- Gives a gear rack a straight, flat bed on the side of a box beam whose 10 mm wall is as rolled.
- Rack: 24 x 24 mm, 2,011 mm long. Its base must lie 5 mm off the beam's wall.
- Datum: the rack's middle and its toothless back.
- Rack holes, 9 mm from the back: sixteen for M6 at 125 mm pitch, and two for 8 mm pins, 500 mm to each side of the middle.
- The pinion's teeth reach 5 mm in over the rack's toothed side and start 2 mm above the rack's base. On that side nothing may stand higher than the base.
- Force: 3,880 N along the rack at peak, and 1,410 N pushing it away from the pinion.
- 40 a year.

A rolled wall is neither flat nor straight enough for a rack, and milling the whole wall would thin it. So a strip of S235 is welded on and only the strip is milled, after stress relief, from 12 mm flat bar. That leaves stock for the weld's distortion.

The finished bed is 2,010 mm long and 5 mm thick. Behind the rack a ledge, 6 mm wide and 3 mm high, sets it straight and takes the 1,410 N that pushes it off the pinion. On the toothed side the strip has no ledge and ends flush with the rack, 2 mm below the pinion's teeth.

Sixteen 6.6 mm holes let the rack's screws through into the beam. The two pin holes are reamed with rack and beam. If the pins took all 3,880 N, they would see 39 MPa in shear.

The model, in CadQuery:

```python
"""Crosswise rack seat. x = 0 is the rack's middle, y = 0 the middle of its width, with its back at y = 12; z = 0 is the beam's wall."""

import math
import cadquery as cq

CLEAR = {3: 3.4, 4: 4.5, 5: 5.5, 6: 6.6, 8: 9, 10: 11, 12: 13.5, 20: 22}

PIN_D = 8

SEAT_T, LEDGE_W, LEDGE_H = 5, 6, 3  # strips under rails and racks, milled on their beams, with a ledge that sets each one straight
MODULE = 2.5
TOOTH_PITCH = MODULE * math.pi
RACK_SIZE, RACK_HOLE, RACK_HOLE_PITCH = 24, 9, 125
RACK_PINS = 2
RACK_HOLE_Y = RACK_SIZE / 2 - RACK_HOLE


def rack_middle(teeth):
    return round(teeth * TOOTH_PITCH / 2)


CROSS_TEETH = 256


def seat(length, width):
    """A strip under a rail or rack of that width, with its ledge toward +y."""
    return (
        cq.Workplane("YZ")
        .moveTo(-width / 2, 0)
        .lineTo(width / 2 + LEDGE_W, 0)
        .lineTo(width / 2 + LEDGE_W, SEAT_T + LEDGE_H)
        .lineTo(width / 2, SEAT_T + LEDGE_H)
        .lineTo(width / 2, SEAT_T)
        .lineTo(-width / 2, SEAT_T)
        .close()
        .extrude(length / 2, both=True)
    )


length = 2 * rack_middle(CROSS_TEETH)
screws = 2 * round(rack_middle(CROSS_TEETH) / RACK_HOLE_PITCH)
pin_pitch = screws // 4 * 2 * RACK_HOLE_PITCH

result = (
    seat(length, RACK_SIZE)
    .copyWorkplane(cq.Workplane("XY", origin=(0, RACK_HOLE_Y, 0)))
    # Clearance holes for the rack's M6 screws
    .rarray(RACK_HOLE_PITCH, 1, screws, 1)
    .circle(CLEAR[6] / 2)
    .cutThruAll()
    .copyWorkplane(cq.Workplane("XY", origin=(0, RACK_HOLE_Y, 0)))
    # A rack comes with its pin holes undersize; once it is set and screwed down, they are reamed through rack and bed together.
    .rarray(pin_pitch, 1, RACK_PINS, 1)
    .circle(PIN_D / 2)
    .cutThruAll()
)
```
